This part joins a glider's antenna mast to its tail. Distances run forward from the tail tube's aft end.

- Tail tube: 66 mm outside. A metal liner of 48 mm bore starts 2 mm in.
- Mast: tube, 20 mm outside and 14 inside, on the axis, pointing aft. A wave puts 150 N·m on its base.
- Antenna lead: 3 mm, with a 12 mm plug that must pass from the mast into the tail with its plug on.
- Rudder tang: a 9 mm thick upright plate across the bore, from 35 to 125 mm.
- Two M5 × 60 countersunk bolts cross tube, liner and tang at 64 and 109 mm. Their heads are flush with the starboard skin, and this part must give them their thread.
- A service socket, 12 mm across on a 4 mm lead, has to be reachable from behind.

It stays in sea water for months. We need 30 a year.

The tang begins 35 mm inside the tail, so the mast can enter only 30 mm there. A collar adds 28 mm behind the tail, and the mast gets a socket 58 mm deep. Under 150 N·m the pressure at its ends is about 6 × 150 000 / (20 × 58²) = 13 MPa. The stress at the socket's mouth is estimated at 28 MPa, in nylon that bears 45. A 4.1 mm cross hole takes a pin that backs the bond. The 4 mm pin also crosses the mast's bore and leaves (14 − 4) / 2 = 5 mm on each side: enough for the antenna's 3 mm lead, but not for its 12 mm plug. So the plug must be through mast and shoe before the pin is set.

The collar matches the tail's 66 mm. Ahead of it a 47.5 mm spigot fills the liner, and a 9.3 mm slit straddles the tang. The bolts enter from starboard and end in threaded inserts, melted into 6 mm holes on the port side.

A 14 mm way carries on from the socket for the antenna's plug, and a rebate beside the tang holds its lead. The service socket sits near the rim, which leaves a 7 mm web between its hole and the mast.

Slit, rebate and crossing holes would take many set-ups to mill. Powder printing makes them in one piece.

The part in CadQuery (millimetres):

```python
"""Antenna shoe. X runs forward, Y to port and Z up; the tail tube's aft end, from which the brief counts, lies at X = -747."""

import cadquery as cq

CLEARANCE = {2: 2.4, 2.5: 2.9, 3: 3.4, 4: 4.5, 5: 5.5, 6: 6.6}

BODY_R = 150
TAIL_R, TAIL_END = 33, -747
RUDDER_T = 9
RUDDER_TANG = (-712, -622)
RUDDER_BOLTS = (-638, -683)
MAST_D = 20
MAST_SOCKET = 58
SLEEVE_BORE = 24
SHOE_END, SHOE_NOSE, SHOE_R = -775, -629, SLEEVE_BORE - 0.25
MAST_FOOT = SHOE_END + MAST_SOCKET
MAST_PIN_X, MAST_PIN = MAST_FOOT - 10, (4, 45)  # backs the bond; it is set in the same epoxy, and shut in by the tail sleeve
MAST_WAY = 14
REBATE_W = 10
REBATE_H = 14
OUTLET_AT = (16.5, -16.5)
OUTLET_D = 12
SHOE_INSERT, SHOE_INSERT_Y = (6, 8), SHOE_R - 2

# Round body
part = (
    cq.Workplane("XY")
    .polyline([
        (SHOE_END, 0),
        (SHOE_END, TAIL_R),
        (TAIL_END, TAIL_R),
        (TAIL_END, SHOE_R),
        (SHOE_NOSE - 5, SHOE_R),
        (SHOE_NOSE, SHOE_R - 2.5),
        (SHOE_NOSE, 0),
    ])
    .close()
    .revolve(360, (0, 0, 0), (1, 0, 0))
    .faces("<X")
    .edges()
    .fillet(3)
)

# Rudder slot and rebate
rudder_slot = cq.Workplane("XY", origin=(RUDDER_TANG[0] - 0.5, 0, 0)).box(
    BODY_R, RUDDER_T + 0.3, BODY_R, centered=(False, True, True)
)
rebate = cq.Workplane("XY", origin=(MAST_FOOT, 0, 0)).box(BODY_R, REBATE_W, REBATE_H, centered=False)
part = part.cut(rudder_slot).cut(rebate)

# Lengthwise ways and the mast socket
mast_way = cq.Workplane("YZ", origin=(MAST_FOOT, 0, 0)).circle(MAST_WAY / 2).extrude(SHOE_NOSE - MAST_FOOT)
outlet = (
    cq.Workplane("YZ", origin=(SHOE_END, 0, 0))
    .center(*OUTLET_AT)
    .circle((OUTLET_D + 0.3) / 2)
    .extrude(SHOE_NOSE - SHOE_END)
)
part = (
    part.cut(mast_way)
    .cut(outlet)
    .copyWorkplane(cq.Workplane("ZY", origin=(SHOE_END, 0, 0)))
    .cskHole(MAST_D + 0.2, MAST_D + 1.5, 90, depth=MAST_SOCKET)
)

# Mast pin, rudder bolts and their inserts
mast_pin_hole = (
    cq.Workplane("XY")
    .center(MAST_PIN_X, 0)
    .circle((MAST_PIN[0] + 0.1) / 2)
    .extrude(SHOE_R + 1, both=True)
)
bolts = [(x, 0) for x in RUDDER_BOLTS]
bolt_holes = cq.Workplane("XZ").pushPoints(bolts).circle(CLEARANCE[5] / 2).extrude(SHOE_R + 1, both=True)
insert_holes = (
    cq.Workplane("XZ", origin=(0, SHOE_R + 1, 0))
    .pushPoints(bolts)
    .circle(SHOE_INSERT[0] / 2)
    .extrude(SHOE_R + 1 - SHOE_INSERT_Y + SHOE_INSERT[1])
)

result = part.cut(mast_pin_hole).cut(bolt_holes).cut(insert_holes)
```
